This rail carries the left ends of a roof shutter and joins the roof to the side skin. Datum: floor amid the wheels; x left, y rearward, z up.

The opening's edge is x = 230. The aluminium slats and their end bar reach out to x = 237, lie between z = 637 and 643, and slide 462 mm without grease. The rail runs from y = −110, where a curved guide takes over, to 362. At 20 °C the curved guide ends at y = −110.3, and the roof of the tail begins at 362.6. It lies against a 2 mm aluminium side frame at x = 240, which reaches up to z = 644. Screws of 2.9 mm come through that frame at z = 630, y = −90, 50, 190 and 330; all holes but the second are slots with 1.2 mm of play each way.

The skin's 3 mm edge comes in from outside at z = 649, as far as x = 235. Rain off the slats' ends must leave through frame holes at z = 635, y = −103, 20, 220 and 350. Someone may pull the shutter's 24 mm end bar upward with 300 N. −30 to +55 °C; 800 a year.

Aluminium slides on acetal without grease, and one extruded profile holds groove, drain and skin slot together. It is cut 470 mm long.

The groove is 6.6 mm high, which leaves the 6 mm end bar 0.3 mm above and below. Its floor at x = 236 clears their ends by 0.5 mm, once slats and end bar stop at x = 235.5. Beneath it runs a gutter 3.5 mm wide and 3.5 mm deep, with 4 mm holes at the four drains. The slats rest on the 2.5 mm ledge beside it.

On top, a lip leaves a 3.5 mm slot that covers the skin's edge by 3 mm.

The wall behind the groove is 4 mm thick. A pull in mid-bar puts 150 N on each guide, but one near an end puts up to 300 N on one guide, at worst at the groove's mouth, 8 mm from the wall's middle. Over some 36 mm of length, 300 × 8 / 96 mm³ = 25 MPa, against about 60 for cool acetal and 40 at 55 °C. A wall of 2.5 mm would bear 300 × 8.75 / 37.5 mm³ = 70 MPa, and fail. A pull near one end is still to be tested.

The thick wall takes its room from the curtain. The designer of the slats, their sealing cords and the end bar is asked to make them 1.5 mm shorter at each end, and the designers of the other guides to put the groove's floor at x = 236 to match.

Acetal grows far more than the frame: over 280 mm and 50 K the difference is 1.2 mm. The screw at y = 50 fixes the rail, and the slots let the rest slide. The ends need room too: from 20 to 55 °C the rail outgrows the frame by 0.5 mm forward and 0.9 mm rearward. From y = −110 to 362 it would have gaps of only 0.3 and 0.6 mm, and jam. So it runs from −109 to 361, with gaps of 1.3 and 1.6 mm. They also take up the 0.25 mm of play at the fixed screw, and the curved guide, which may come 0.3 mm nearer as it warms.

The model, in CadQuery:

```python
"""Left guide."""

import cadquery as cq

ROOF = 652
WALL = 3
LIP_X = 235
FRAME_X = 240
OPENING = 230
SLAT_Z = 640
RAIL_FRONT, RAIL_REAR = -109, 361  # short of its neighbours, so that it can grow
RAIL_LOW, GROOVE, GROOVE_X = 627, 3.3, 236  # the wall behind the groove bears a pull on the end bar
GUTTER, SCUPPER_D = SLAT_Z - GROOVE - 3.5, 4
SCUPPERS = [(y, GUTTER + SCUPPER_D / 2 + 0.1) for y in (-103, 20, 220, 350)]
RAIL_SCREWS = [(y, RAIL_LOW + 3.1) for y in (-90, 50, 190, 330)]

RAIL_SECTION = [(OPENING, RAIL_LOW), (FRAME_X, RAIL_LOW), (FRAME_X, ROOF - WALL), (LIP_X - 0.4, ROOF - WALL), (LIP_X - 0.4, ROOF + 0.5), (LIP_X + 3, ROOF + 0.5), (LIP_X + 3, ROOF + 1.9), (OPENING, ROOF + 1.9),
                (OPENING, SLAT_Z + GROOVE), (GROOVE_X, SLAT_Z + GROOVE), (GROOVE_X, GUTTER), (OPENING + 2.5, GUTTER), (OPENING + 2.5, SLAT_Z - GROOVE), (OPENING, SLAT_Z - GROOVE)]

# rain runs off the slats' ends into its gutter, whose ends are stopped with sealant, and out through the side frame
guide = (
    cq.Workplane("XZ", origin=(0, RAIL_REAR, 0))
    .polyline(RAIL_SECTION)
    .close()
    .extrude(RAIL_REAR - RAIL_FRONT)
)
side = cq.Workplane("YZ", origin=(FRAME_X, 0, 0))
guide = guide.cut(side.pushPoints(RAIL_SCREWS).circle(2.3 / 2).extrude(OPENING - FRAME_X))
guide = guide.cut(side.pushPoints(SCUPPERS).circle(SCUPPER_D / 2).extrude(GROOVE_X - FRAME_X))

result = guide
```
